A robot's link pulls on a forked aluminium lever with up to 37 kN, and a pin has to carry that pull across the fork. From the fork's middle plane, the ears reach from 30 to 60 mm on each side and have 25 mm reamed bores. The link's eye between them holds two tapered roller bearings of 20 x 42 x 15 mm, whose cones have their outer faces at 19 mm and their load centres at about 14 mm. Outside each cone, from 20 to 27 mm, the eye holds a seal of 25 x 42 x 7 mm, which runs on the pin on one side and on the sleeve on the other.

A separate sleeve, 25 mm outside and 20 mm inside, fills the second ear and presses on the cone there; an M10 screw through it and a shim under its inner step, 40 mm from the middle, set the bearings. The pin goes in from one side with the link already in place, and no press force may pass through the rollers. 400 a year.

Half of the pull, 18.4 kN, acts 16 mm inside each ear's edge. That is 294 N m on a 20 mm section with a screw hole in it, or about 400 MPa. Plain C45 would be at its yield, so the pin is 42CrMo4, turned, hardened and tempered to 900 MPa, then ground on its seats.

It has two diameters. The first 41 mm are 25.04 mm across: 30 mm of them are pressed into the near ear, and the near seal runs on the rest. The shoulder at the end of this length stops the first cone. The remaining 59 mm are ground to 19.99 mm, so both cones slide on by hand and the pressing loads only the ear.

The pin ends 40 mm beyond the middle, where the shim and the sleeve's step meet it. An M10 thread 22 mm deep in that end draws the sleeve up, and the cones are clamped between shoulder and sleeve at the distance the shim sets.

The part in build123d (millimetres):

```python
"""Lever pin."""

import math
from collections import namedtuple
from build123d import *

LEAD_IN = 0.5
PRESS = 0.02  # interference of the press fit in the ear, on the radius
FIT = 0.01  # play of the cones on the pin, on the diameter
PITCH = {3: 0.5, 4: 0.7, 5: 0.8, 6: 1, 8: 1.25, 10: 1.5, 12: 1.75, 16: 2, 20: 2.5}
TAP_DRILL = {3: 2.5, 4: 3.3, 5: 4.2, 6: 5, 8: 6.8, 10: 8.5, 12: 10.2, 16: 14, 20: 17.5}


def level(z):
    return Pos(0, 0, z)


Holes = namedtuple("Holes", "kind places d depth sink sunk cored through pitch", defaults=(0, 0, 0, False, 0))


def tapped(places, m, depth, through=False, fine=0):
    return Holes("tap", places, m, depth, through=through, pitch=fine or PITCH[m])


def tap_drill(holes):
    return TAP_DRILL[holes.d] if holes.pitch == PITCH[holes.d] else holes.d - holes.pitch


def drill_depth(holes):
    """How deep the drill's full diameter goes."""
    if holes.kind == "tap":
        return holes.depth + (2.5 if holes.through else 3) * holes.pitch
    return holes.depth + (1 if holes.through else 1.5 if holes.kind == "ream" else 0)


def bore(*features):
    """Cuts holes into the part that is being built."""
    for holes in features:
        r, deep = holes.d / 2, drill_depth(holes)
        if holes.kind == "tap" and not holes.through:
            wall = [(r, 0), (r, -holes.depth), (tap_drill(holes) / 2, -holes.depth), (tap_drill(holes) / 2, -deep)]
        elif holes.sunk:
            wall = [(holes.sink / 2, 2), (holes.sink / 2, -holes.sunk), (r, -holes.sunk), (r, -deep)]
        elif holes.kind in ("seat", "ream"):
            wall = [(r + LEAD_IN, 0), (r, -LEAD_IN), (r, -deep)]
        elif holes.kind == "edge":
            wall = [(r + deep, 0), (r, -deep)]
        else:
            wall = [(r, 0), (r, -deep)]
        if holes.sink and not holes.sunk:
            wall[:1] = [(holes.sink / 2, 0), (r, r - holes.sink / 2)]
        tool = revolved([(0, wall[0][1]), *wall, (0, -deep)])
        with Locations(*holes.places):
            add(tool, mode=Mode.SUBTRACT)


def revolved(profile):
    """A solid of revolution about z, from (radius, z) corners."""
    with BuildPart() as part:
        with BuildSketch(Plane.XZ):
            Polygon(*profile, align=None)
        revolve(axis=Axis.Z)
    return part.part


def stepped(outside, inside=(), start=0, chamfer=LEAD_IN):
    """The half section of a turned piece, from (diameter, z where it ends) steps, with its outer corners chamfered."""
    def run(steps):
        starts = [start, *(z for _, z in steps)]
        return [p for (d, z), z0 in zip(steps, starts) for p in ((d / 2, z0), (d / 2, z))]
    points = run(outside) + run(inside or [(0, outside[-1][1])])[::-1]
    profile = []
    for a, b, c in zip(points[-1:] + points, points, points[1:] + points[:1]):
        before, after = math.dist(a, b), math.dist(b, c)
        convex = (b[0] - a[0]) * (c[1] - b[1]) > (b[1] - a[1]) * (c[0] - b[0])
        if convex and b[0] > 0 and min(before, after) > 2.2 * chamfer > 0:
            profile += [tuple(q + (p - q) * chamfer / far for p, q in zip(end, b)) for end, far in ((a, before), (c, after))]
        else:
            profile.append(b)
    return profile


def turned(profile, *features):
    with BuildPart() as part:
        with BuildSketch(Plane.XZ):
            Polygon(*profile, align=None)
        revolve(axis=Axis.Z)
        bore(*features)
    return part.part


EYE_HALF = 27
LINK_BEARING = (20, 42, 15)
LINK_SEAL = (25, 42, 7)
PIN_D = 25
LEVER_BEARING_OUT = EYE_HALF - LINK_SEAL[2] - 1
LEVER_HALF = 60
CONE_SEAT = LINK_BEARING[0] - FIT  # g6: the cones slide onto the lever pin, and its screw draws them up between shoulder and sleeve
LEVER_PIN = stepped([(PIN_D + 2 * PRESS, -LEVER_BEARING_OUT), (CONE_SEAT, LEVER_HALF - 20)], start=-LEVER_HALF)
LEVER_PIN_THREAD = tapped([level(LEVER_HALF - 20)], 10, 22)

result = turned(LEVER_PIN, LEVER_PIN_THREAD)
```
